An oil damper on a small amphibious car needs a piece that closes its cylinder and hangs it from the chassis. Taking the upper pivot's axis as datum, the cylinder's rim lies 8.5 mm below it, with a 9 mm bore and an O-ring of 9 mm bore and 1 mm cord lying on the rim; a screwed cap, with an 8.3 mm hole and an 11 mm recess under its lip, presses down at 6.5 mm below. The pivot is a bush 4.5 mm in diameter, clamped in a gap of 4.2 mm, and passes on about 30 N at full bump while the damper tilts a little; four a year must hold oil in and water out.

One turned piece can be both lid and eye, which saves a joint that could leak. Acetal stands oil and water and turns on a brass bush without grease.

The 10.8 mm flange fits the cap's recess, and the cap's lip holds it by a ledge 1.25 mm wide. Its underside stops 0.8 mm above the cylinder's rim, so the 1 mm O-ring is squeezed by a fifth. Below it, a spigot 8.8 mm in diameter and 0.5 mm deep keeps the O-ring central. The damper's push passes through that ring, so its extra squeeze at full bump is to be tested.

An 8 mm neck passes through the cap's hole. Flats bring its upper part to 3.9 mm, leaving 0.15 mm on each side in the gap. The eye is drilled 4.7 mm for the bush and ends 3.5 mm above the axis. That leaves 1.15 mm of material over the hole at mid-width, and 0.85 mm at the flats, where the 2.2 mm chamfer round the top cuts in. The push at full bump bears on the thicker material below the hole; even as a pull, 30 N would give only 30 / (2 × 0.85 × 3.9) = 4.5 MPa, and acetal yields at about 60 MPa.

The part in build123d (millimetres):

```python
"""Damper eye."""

from build123d import *

CUP_D = 10
EYE_W = 3.9
BUSH_EYE = 4.7
EYE_D = 8
EYE_END = 3.5
EYE_FLATS = 3.7
CAP_LIP = -6.5
BODY_TOP = -8.5
SHOCK_BORE = 9
LID_GAP = 0.8
ADD, CUT = Mode.ADD, Mode.SUBTRACT
ON_BASE = (Align.CENTER, Align.CENTER, Align.MIN)


def block(xs, ys, zs, mode=ADD):
    """A box between two values on each axis."""
    with Locations(tuple(sum(span) / 2 for span in (xs, ys, zs))):
        Box(*(abs(b - a) for a, b in (xs, ys, zs)), mode=mode)


def pin(d, start, end, mode=ADD):
    """A cylinder from one point to another."""
    way = Vector(end) - Vector(start)
    with Locations(Plane(start, z_dir=way)):
        Cylinder(d / 2, way.length, align=ON_BASE, mode=mode)


def both(half):
    return -half, half


def outline(points, plane=Plane.XY):
    with BuildSketch(plane) as sketch:
        with BuildLine():
            Polyline(*points, close=True)
        make_face()
    return sketch.sketch


def turned(profile, mode=ADD):
    """Revolves (radius, z) corners about z."""
    revolve(outline(profile, Plane.XZ), Axis.Z, mode=mode)


def cross_hole(d, z=0):
    pin(d, (-CUP_D, 0, z), (CUP_D, 0, z), CUT)


EYE_CHAMFER, LID_D, LID_Z = 2.2, 10.8, BODY_TOP + LID_GAP
DAMPER_EYE = [(0, EYE_END), (EYE_D / 2 - EYE_CHAMFER, EYE_END), (EYE_D / 2, EYE_END - EYE_CHAMFER), (EYE_D / 2, CAP_LIP), (LID_D / 2, CAP_LIP), (LID_D / 2, LID_Z),
              (SHOCK_BORE / 2 - 0.1, LID_Z), (SHOCK_BORE / 2 - 0.1, LID_Z - 0.5), (0, LID_Z - 0.5)]


def flat_eye(z, out):
    """Flats and a hole on a turned end that points up (1) or down (-1)."""
    for s in (1, -1):
        block((s * EYE_W / 2, s * EYE_D), both(EYE_D), (z - out * EYE_FLATS, z + out * EYE_END), CUT)
    cross_hole(BUSH_EYE, z)


with BuildPart() as eye:
    turned(DAMPER_EYE)
    flat_eye(0, 1)

result = eye.part
```
